Needed: the piece that closes the top and left side of a power supply's nose and lets warm air out at the side.

- Datum: x forward from the front panel's face, y right of centre, z up from the underside (mm).
- Outside faces: top z 40.1, left y -41.28.
- Behind it the case's 0.8 cover ends at x -44. A tongue of the cover, z 14 to 24, reaches inside to x -40. Slots 2.4 x 10, centred at x -44.5, run over this seam: on top at y 0, ±16.3 and ±32.6, at the left at z 9 and 29. Black film inside the cover reaches to x -42 and backs them.
- Front panel: flanges lie at z 39.3 and y -40.48, with M3 threads at x -8.5, y 35 on top and x -7.5, z 27 at the left.
- Floor: underside at z 0.8 from the left edge to y -30 and forward to x -31.3, beyond that at z 0; M3 thread at x -37.5, y -35.
- Screws: M3x4, countersunk 120°, heads 5.5 across.
- It goes on from the left, over finished parts.
- Visible, indoors; air up to 65 °C. Openings at most 5 across.
- 60,000 a year.

Nothing heavy hangs on this piece, so 0.8 mild steel is enough. It is pressed in a progressive die and painted black, with the screw seats left bare so that it is earthed through them.

It is an angle of top and left wall, open to the right and below, so it slides on from the left over the finished nose. Three countersunk screws hold it, one in each direction: top, side and floor. For the floor screw a short ear, 12.7 long, turns in under the raised floor to y -30.5. A relief frees the ear's bend from the rest of the wall.

The side has 39 hexagons, 3.55 across flats. Each is 10.9 mm², so they open about 425 mm². Corner to corner they measure 4.1, under the limit of 5, and the 0.85 webs are wide enough to punch in 0.8 sheet. Notches 0.7 deep in the rear edge complete the slots that run over the seam.

CAD program (CadQuery, mm):

```python
"""Hood."""

from math import cos, radians, sin
import cadquery as cq

WIDTH, HEIGHT = 82.55, 40.1
SIDE = WIDTH / 2
NOSE = -44
HOOD_EDGE = -1
SKIN_T = 0.8
TAB_Y = 30.5
SCREW_Y = 35
HOOD_SCREW_X = -8.5
SIDE_SCREW = (-7.5, 27)
EAR_X = -31.3
EAR_SCREW = -37.5
HEAD_D = 5.5
HEAD_CONE = 120
HEAD_HOLE = 3.6
SLOT_ROWS, SLOT_W, SLOT_L, SLOT_PITCH, SIDE_SLOTS = (-55.3, -44.5), 2.4, 10, 16.3, (9, 29)
HEX_AF, HEX_PITCH, HEX_Z, HEX_ROWS = 3.55, 4.4, 4.7, 8
ROW = HEX_PITCH * sin(radians(60))
SIDE_HEX_X = -37.5


def face_at(point, normal):
    return cq.Plane(origin=point, normal=normal)


UP = (0, 0, 1)
DOWN = (0, 0, -1)
LEFT = (0, -1, 0)
HOOD_SEATS = [face_at((HOOD_SCREW_X, SCREW_Y, HEIGHT), UP), face_at((SIDE_SCREW[0], -SIDE, SIDE_SCREW[1]), LEFT)]
EAR_SEATS = [face_at((EAR_SCREW, -SCREW_Y, 0), DOWN)]


def block(xs, ys, zs):
    """A box between two values on each axis."""
    size = [abs(b - a) for a, b in (xs, ys, zs)]
    return cq.Workplane("XY", origin=(min(xs), min(ys), min(zs))).box(*size, centered=False)


def countersink(body, seats, t, d=HEAD_D, hole=HEAD_HOLE, cone=HEAD_CONE):
    for seat in seats:
        body = body.copyWorkplane(cq.Workplane(seat)).pushPoints([(0, 0)]).cskHole(hole, d, cone, depth=t)
    return body


def comb(u, v, columns, rows):
    return [(u + (k + i % 2 / 2) * HEX_PITCH, v + i * ROW) for i in rows for k in columns]


def shield_slots():
    """Two rows of slots: the first lies behind this piece, in the cover, and cuts nothing here; the second straddles the seam."""
    top = (
        cq.Workplane("XY", origin=(0, 0, HEIGHT))
        .pushPoints([(x, k * SLOT_PITCH) for x in SLOT_ROWS for k in range(-2, 3)])
        .rect(SLOT_W, SLOT_L)
        .extrude(-SKIN_T)
        .edges("|Z")
        .fillet(0.4)
    )
    left = (
        cq.Workplane("ZX", origin=(0, -SIDE, 0))
        .pushPoints([(z, x) for x in SLOT_ROWS for z in SIDE_SLOTS])
        .rect(SLOT_L, SLOT_W)
        .extrude(SKIN_T)
        .edges("|Y")
        .fillet(0.4)
    )
    return top, left


t = SKIN_T

# top and left wall, inside bend radius t
hood = (
    cq.Workplane("YZ", origin=(NOSE, 0, 0))
    .moveTo(SIDE, HEIGHT)
    .lineTo(-SIDE + 2 * t, HEIGHT)
    .tangentArcPoint((-2 * t, -2 * t))
    .lineTo(-SIDE, 0)
    .lineTo(-SIDE + t, 0)
    .lineTo(-SIDE + t, HEIGHT - 2 * t)
    .tangentArcPoint((t, t))
    .lineTo(SIDE, HEIGHT - t)
    .close()
    .extrude(HOOD_EDGE - NOSE)
)
hood = hood.cut(block((NOSE, EAR_X + t), (-SIDE, 0), (0, 2 * t + 0.2)))  # bend relief

# ear folded in from the left wall
ear = (
    cq.Workplane("YZ", origin=(NOSE, 0, 0))
    .moveTo(-SIDE, 5)
    .lineTo(-SIDE, 2 * t)
    .tangentArcPoint((2 * t, -2 * t))
    .lineTo(-TAB_Y, 0)
    .lineTo(-TAB_Y, t)
    .lineTo(-SIDE + 2 * t, t)
    .tangentArcPoint((-t, t))
    .lineTo(-SIDE + t, 5)
    .close()
    .extrude(EAR_X - NOSE)
)
hood = hood.union(ear)

hood = countersink(hood, HOOD_SEATS + EAR_SEATS, t)
for slots in shield_slots():
    hood = hood.cut(slots)

hexagons = (
    cq.Workplane("ZX", origin=(0, -SIDE, 0))
    .pushPoints([(z, x) for x, z in comb(SIDE_HEX_X, HEX_Z, range(5), range(HEX_ROWS))[:-1]])
    .polygon(6, HEX_AF / cos(radians(30)))
    .extrude(t)
)
hood = hood.cut(hexagons)

result = hood
```
